An underwater vehicle keeps its electronics dry in a round housing at 30 m in salt water, 0.3 MPa outside, and this piece is the wall between the two end caps. The caps' 130 mm flanges bear on its ends, 233 mm apart; their plugs are 117.75 mm across and reach 20 mm in, each with two O-rings of 3.5 mm cord in 112.4 mm grooves, 7 and 14.5 mm from the flange. Inside it must clear a tray 110 mm wide, outside it must slide through a 132 mm opening, and 19 mm from mid-length an M10 relief valve seals on a flat with an 11 x 1.8 mm O-ring; 100 are made a year.

Outside pressure makes buckling the first question. For a 2 mm wall in aluminium 6061-T6 I get 2.6 x 69,000 x (2/120)^2.5 / (233/120) = 3.3 MPa, eleven times the load. Acrylic of the same wall would fold at about 0.14 MPa.

I turn it from thick-walled tube, down to 122 mm outside. The seal bore is 118 mm, which squeezes the cord from 3.5 to 2.8 mm, or 20 %. Fitted O-rings stand 119.4 mm across, so each mouth opens to 121 mm over a 4 mm lead-in and does not shave them. That would leave 0.5 mm of wall at the mouth, and so the ends swell to 130 mm, which still passes the opening.

The seal bore runs on for 84 mm from each end. Between them the bore narrows to 116 mm. The valve sits in this thicker ring, where its 22 mm flat leaves 2.2 mm of metal. Anodising protects the whole piece against salt water.

The part in CadQuery (millimetres):

```python
"""Hull tube."""

import cadquery as cq

EDGE = 0.5
SHEET = 2
INNER = 122.5
OUTER = INNER + SHEET
HULL_D = 122
HULL_BORE = 116
BELL_D = 130
BELL_L = 14
BELL_TAPER = 8
CAP_FLANGE = 8
HULL_HALF = OUTER - CAP_FLANGE
HULL_SEAT = 118
HULL_SEAT_L = 84
HULL_LEAD_IN = (4, 1.5)
PORT_D = 10.2
VALVE_X = 19
VALVE_FLAT = 60.2
VALVE_SPOT = 22


def seat_profile(end, lead_in, seat, length, bore):
    """A tube's seal bore from its mouth at z = end: lead-in, seat, and the slope to the raw bore."""
    return [(seat / 2 + lead_in[1], end), (seat / 2, end - lead_in[0]), (seat / 2, end - length), (bore / 2, end - length - (seat - bore))]


VALVE_PORT = cq.Plane.named("YZ", origin=(VALVE_FLAT, 0, VALVE_X))

half = [
    (HULL_D / 2, HULL_HALF - BELL_L - BELL_TAPER), (BELL_D / 2, HULL_HALF - BELL_L),
    (BELL_D / 2, HULL_HALF - EDGE), (BELL_D / 2 - EDGE, HULL_HALF), *seat_profile(HULL_HALF, HULL_LEAD_IN, HULL_SEAT, HULL_SEAT_L, HULL_BORE),
]
tube = (
    cq.Workplane("XZ")
    .polyline(half + [(r, -z) for r, z in reversed(half)])
    .close()
    .revolve(360, (0, 0, 0), (0, 1, 0))
)
tube = tube.cut(cq.Workplane(VALVE_PORT).circle(VALVE_SPOT / 2).extrude(2))
tube = tube.cut(cq.Workplane(VALVE_PORT).circle(PORT_D / 2).extrude(-5))

result = tube
```
